A fume duct, 270 mm square outside, leaves a collector level and then dives at 55°. Your piece is the top wall of that elbow.

Seen from the side, with radius from the machine's axis and height from the deck: the duct's top is at 2,180 mm and starts at a flange face at radius 977 mm. The level and sloping lines meet at radius 1,175 mm. The slope ends at the next flange, 632 mm further down. Flat side walls stand on both sides with 264 mm between them. The duct turns with the machine, carries hot fumes and bears only its own weight. Ten are needed a year.

Two flat sheets welded at the knee would need a 264 mm seam across the top. One 3 mm sheet with a single 55° fold has none, and the fold stiffens it.

The legs measure 198 mm and 632 mm to the knee's sharp corner. The inner radius is 4 mm, so the outside turns at 7 mm, and the side walls can be cut to the same curve.

Its width is 264 mm, which drops it between the side walls. They locate it along its whole length, and the corner welds run outside, where a torch reaches. It weighs about 5 kg, and shares the duct's own weight, about 60 kg, with the other three walls. S235 is enough: even if all of that hung 1.4 m out from this elbow, the 270 mm box would see only about 3 N/mm². Both ends are cut square and butt against the flanges.

The part in OpenSCAD (millimetres):

```openscad
// Upper back, lying on its side: x is the radius from the machine's axis, y the height from the deck, and z runs across the duct from its middle.

$fn = 96;

DUCT = 270;
SHEET = 3;
BEND_R = 4;
DUCT_TOP = 2180;
DUCT_FALL = 55;
DUCT_KNEE = 1175;  // radius at which the top face starts to fall
DUCT_JOINTS = [971, 640, 1040, 1965];  // first and last: radius; the two between: down the slope
FLANGE_T = 6;
TAPPED_FLANGE_T = 8;

DUCT_INSIDE = DUCT / 2 - SHEET;

// A point so far down the duct's sloping top face, and so far under it.
function down_slope(s, under = 0) = [
    DUCT_KNEE + s * cos(DUCT_FALL) - under * sin(DUCT_FALL),
    DUCT_TOP - s * sin(DUCT_FALL) - under * cos(DUCT_FALL)
];

// Points on an arc about c, from angle a to angle b.
function arc(c, r, a, b) =
    let (n = ceil($fn * abs(b - a) / 360))
    [for (i = [0 : n]) let (w = a + (b - a) * i / n) c + r * [cos(w), sin(w)]];

// The section of the folded sheet, under the duct's top face.
module upper_back_section() {
    outer_r = BEND_R + SHEET;
    bend = [DUCT_KNEE - outer_r * tan(DUCT_FALL / 2), DUCT_TOP - outer_r];
    low_end = DUCT_JOINTS[1] - TAPPED_FLANGE_T;
    top_end = DUCT_JOINTS[0] + FLANGE_T;

    polygon(concat(
        [down_slope(low_end, SHEET), down_slope(low_end)],
        arc(bend, outer_r, 90 - DUCT_FALL, 90),
        [[top_end, DUCT_TOP], [top_end, DUCT_TOP - SHEET]],
        arc(bend, BEND_R, 90, 90 - DUCT_FALL)
    ));
}

module upper_back() {
    linear_extrude(height = 2 * DUCT_INSIDE, center = true)
        upper_back_section();
}

upper_back();
```
